- Carries torque from a gear wheel to the two lugs of a finger segment that straddle it.
- Datum: the middle of the wheel, with the shaft along Z.
- Wheel: hardened steel, 11.2 mm long over its hubs, with a 6.00 mm hexagon hole.
- Lugs: aluminium, one at each side, from 5.6 to 7.8 mm off the middle, with the same hexagon hole.
- The shaft is pushed through lug, wheel and lug in one move, after the wheel is in its housing.
- An M2.5 × 5 screw at each end, with a 7.5 mm flange that spans the hexagon hole's 6.9 mm corners, must draw the lugs against the wheel's hubs, and must not bottom on the shaft.
- Load: 9.5 N m held, shared by the two lugs; 1.9 N m in motion, reversing.
- Indoors; the ends are near the outside and get touched.
- 1,800 a year.

The neighbours have hexagon holes, so hexagon bar already has the right shape. It must be 7 mm bar: 6 mm bar, drawn to h11, may measure only 5.925 mm, which leaves nothing to grind. A lathe faces it to length, tapers its corners, and drills and taps both ends; a saw alone is too coarse for a length with 0.2 mm to spare. The flats are then milled to 6.2 mm, and ground after hardening. At 5.97 mm across flats it slides through 6.00 mm holes with little backlash.

The length is 15.4 mm, against 15.6 mm over the lugs. The screws' flanges therefore land on the lugs and clamp them, never on the shaft. Each end has 6 mm of M2.5 thread for a 5 mm screw. The corners are tapered at both ends, so the shaft finds the second and third holes by itself.

Each half carries 4.75 N m. Taken as a round tube inside the flats, with a 2.5 mm hole, that is about 117 MPa in shear. Stainless 420, hardened and tempered to 33 HRC, has ample strength for it. It also keeps its corners sharp as the torque reverses, and resists rust where it is touched.

The part in build123d (millimetres):

```python
"""Output shaft."""

from build123d import *

SHAFT_FLATS, SHAFT_L, SHAFT_THREAD, KEY_PLAY = 6, 15.4, 6, 0.03  # a sliding hexagon, shorter than the fork
SHAFT_END = [(SHAFT_FLATS / 2 - 0.4, SHAFT_L / 2), (SHAFT_FLATS / 2 + 0.8, SHAFT_L / 2 - 0.6)]  # radius and z of its lead-in
Z = Vector(0, 0, 1)
SUB, KEEP = Mode.SUBTRACT, Mode.INTERSECT


def outline(plane, *corners):
    """A polygon on the plane; a third number rounds that corner."""
    with BuildSketch(plane) as sketch:
        area = sum(a[0] * b[1] - a[1] * b[0] for a, b in zip(corners, corners[1:] + corners[:1]))
        Polygon(*[c[:2] for c in corners[:: 1 if area > 0 else -1]], align=None)
        for c in corners:
            if len(c) > 2:
                fillet(sketch.vertices().sort_by_distance((c[0], c[1], 0))[0], c[2])
    return sketch.sketch


def turned(*corners, mode=Mode.ADD):
    """Revolves (radius, z) corners about Z."""
    revolve(outline(Plane.XZ, *corners), Axis.Z, mode=mode)


def post(at, along, d, length):
    return Solid.make_cylinder(d / 2, length, Plane(origin=at, z_dir=along))


def bore(at, along, d, depth):
    add(post(at, along, d, depth), mode=SUB)


def tapped(at, along, d, depth, drilled):
    """A blind metric thread, and the tap drill's hole beyond it."""
    bore(at, along, d, depth)
    bore(at, along, d - {2: 0.4, 2.5: 0.45, 3: 0.5}[d], drilled)


end = [(0, SHAFT_L / 2), *SHAFT_END]
with BuildPart() as shaft:
    with BuildSketch():
        RegularPolygon((SHAFT_FLATS - KEY_PLAY) / 2, 6, major_radius=False)
    extrude(amount=SHAFT_L / 2, both=True)
    turned(*end, *[(r, -z) for r, z in end[::-1]], mode=KEEP)
    for side in (-1, 1):
        tapped(Z * side * SHAFT_L / 2, Z * -side, 2.5, SHAFT_THREAD, SHAFT_L / 2)

result = shaft.part
```
